This pinion takes the drive into a toy's flywheel shaft. Z is the shaft's axis, and z = 0 the middle of the mesh.

Its mate has 21 teeth of module 0.8, 20°, profile shift −0.3, and spans z = ±1.7. The mate stands 12.95 mm away while driving and swings clear otherwise. Torque on the shaft: up to 56 N mm.

The shaft is 2.5 mm steel wire with a fine straight knurl that stands 0.04 mm proud. It floats 0.3 mm endwise.

The pinion also has to protect the gear case. Flywheel hubs are pressed on the same shaft, their inner ends at z = ±8.4, and their discs lie at ±8.6. If a fall drives one inward, it must stop before the disc meets the case at 7.8. The shaft passes through 5.8 mm holes in the case, and another gear turns 3.2 mm from the shaft's axis, on one side only, from z = 2.1 outward.

Make 50,000 a year, for oiled indoor use.

The centre distance gives 11 teeth of module 0.8, with 0.15 mm of play. They are shifted out by 0.3 to match the mate and thicken the roots. The teeth are 2.4 mm wide against the mate's 3.4 mm, so the shaft's end float never uncovers them. They reach 5.4 mm from the axis, over the passing gear, but even at the end of the float they stop at z = 1.35, which is 0.75 mm short of it. The force on them is 56 / 4.4 = 13 N.

To stop a flywheel, a sleeve on each side runs out to z = ±7.8. A hub can then move in by 0.6 mm, and its disc still has 0.2 mm to the case, or 0.05 mm at the end of the shaft's float. The sleeves are at most 4.7 mm across, which clears both the holes and the passing gear.

Only the middle 6 mm of the bore grips, at 2.47 mm on the 2.5 mm wire, where the knurl bites. Beyond that it opens to about 2.75 mm, so the long sleeves add no pressing force.

It is moulded in acetal, with a core pin from each half for the bore.

The model, in FreeCAD:

```python
"""Rotor pinion. The red pinion in the middle of the rotor shaft. Its two sleeves stop a flywheel that a fall has driven inward."""

import math
import FreeCAD as App
import Part
from FreeCAD import Vector

DRAFT = 1.0
FINE_DRAFT = 0.6
PRESSURE_ANGLE = 20
ACETAL_PRESS = 0.03  # interference on the middle of the rotor shaft, whose knurl carries the torque
SHAFT_D = 2.5
FLY_HUB_FOOT = 8.4
ROTOR_FACE, PINION_GRIP, SPACER_D, SPACER_BORE = 2.4, 6, 4.5, 2.75
SPACER_END = FLY_HUB_FOOT - 0.6  # room for the gate's stub
SPIN_MODULE = 0.8
PINION_TEETH = 12
ROTOR_TEETH = 11
SHIFT, SPIN_THINNING = 0.3, 0.08  # the pinions' profile is shifted out, that of their mates in


def polar(radius, angle):
    return radius * math.cos(math.radians(angle)), radius * math.sin(math.radians(angle))


def lean(height, draft=DRAFT):
    """How far a drafted wall leans over its height."""
    return abs(height) * math.tan(math.radians(draft))


def section(*points):
    """A closed outline in the XY plane. Two numbers are a corner; four are an arc through the first pair to the second."""
    edges = []
    here = points[0]
    for point in (*points[1:], points[0]):
        there = point[-2:]
        if len(point) == 4:
            edges.append(Part.Arc(Vector(*here), Vector(*point[:2]), Vector(*there)).toShape())
        elif math.dist(here, there) > 1e-6:
            edges.append(Part.LineSegment(Vector(*here), Vector(*there)).toShape())
        here = there
    return Part.Face(Part.Wire(edges))


def peg(diameter, root, tip, draft=DRAFT):
    """A drafted post, or the pin that cores a hole: widest at its root."""
    return Part.makeCone(diameter / 2, diameter / 2 - lean(tip - root, draft), abs(tip - root),
                         Vector(0, 0, root), Vector(0, 0, tip - root))


def gear_outline(module, teeth, thinning, z, shift=0):
    """Involute teeth at height z, one of them on the x axis."""
    alpha, pitch_r = math.radians(PRESSURE_ANGLE), module * teeth / 2
    base_r, tip_r, root_r = pitch_r * math.cos(alpha), pitch_r + (1 + shift) * module, pitch_r - (1.25 - shift) * module
    foot_r = root_r + 0.35 * module  # the round root ends here
    low_r = base_r if base_r > foot_r + 0.1 else foot_r
    mid_r = pitch_r + shift * module

    def half(radius):
        roll = math.acos(min(base_r / radius, 1))
        thickness = module * (math.pi / 2 + 2 * shift * math.tan(alpha)) - thinning
        return math.degrees(thickness / (2 * pitch_r) + math.tan(alpha) - alpha - math.tan(roll) + roll)

    pitch, points = 360 / teeth, [polar(foot_r, -half(low_r))]
    for k in range(teeth):
        mid = k * pitch
        points += [polar(low_r, mid - half(low_r)),
                   (*polar(mid_r, mid - half(mid_r)), *polar(tip_r, mid - half(tip_r))),
                   (*polar(tip_r, mid), *polar(tip_r, mid + half(tip_r))),
                   (*polar(mid_r, mid + half(mid_r)), *polar(low_r, mid + half(low_r))),
                   polar(foot_r, mid + half(low_r)),
                   (*polar(root_r, mid + pitch / 2), *polar(foot_r, mid + pitch - half(low_r)))]
    return section(*points).translated(Vector(0, 0, z))


def spin_teeth(teeth, z):
    """The outline of a spin-up pinion, or of a wheel that runs with one."""
    return gear_outline(SPIN_MODULE, teeth, SPIN_THINNING, z, shift=SHIFT if teeth <= PINION_TEETH else -SHIFT)


pinion = spin_teeth(ROTOR_TEETH, -ROTOR_FACE / 2).extrude(Vector(0, 0, ROTOR_FACE))
for side in (1, -1):
    pinion = pinion.fuse(peg(SPACER_D + 2 * lean(SPACER_END - ROTOR_FACE / 2), side * ROTOR_FACE / 2, side * SPACER_END))
pinion = pinion.removeSplitter()

half = ((0, SPACER_END), (SPACER_BORE / 2, SPACER_END), (SPACER_BORE / 2 - lean(SPACER_END - PINION_GRIP / 2, FINE_DRAFT), PINION_GRIP / 2 + 0.2),
        ((SHAFT_D - ACETAL_PRESS) / 2, PINION_GRIP / 2))
bore = section(*half, *((r, -z) for r, z in half[::-1])).rotated(Vector(0, 0, 0), Vector(1, 0, 0), 90)
pinion = pinion.cut(bore.revolve(Vector(0, 0, 0), Vector(0, 0, 1), 360))

result = pinion
Part.show(result)
```
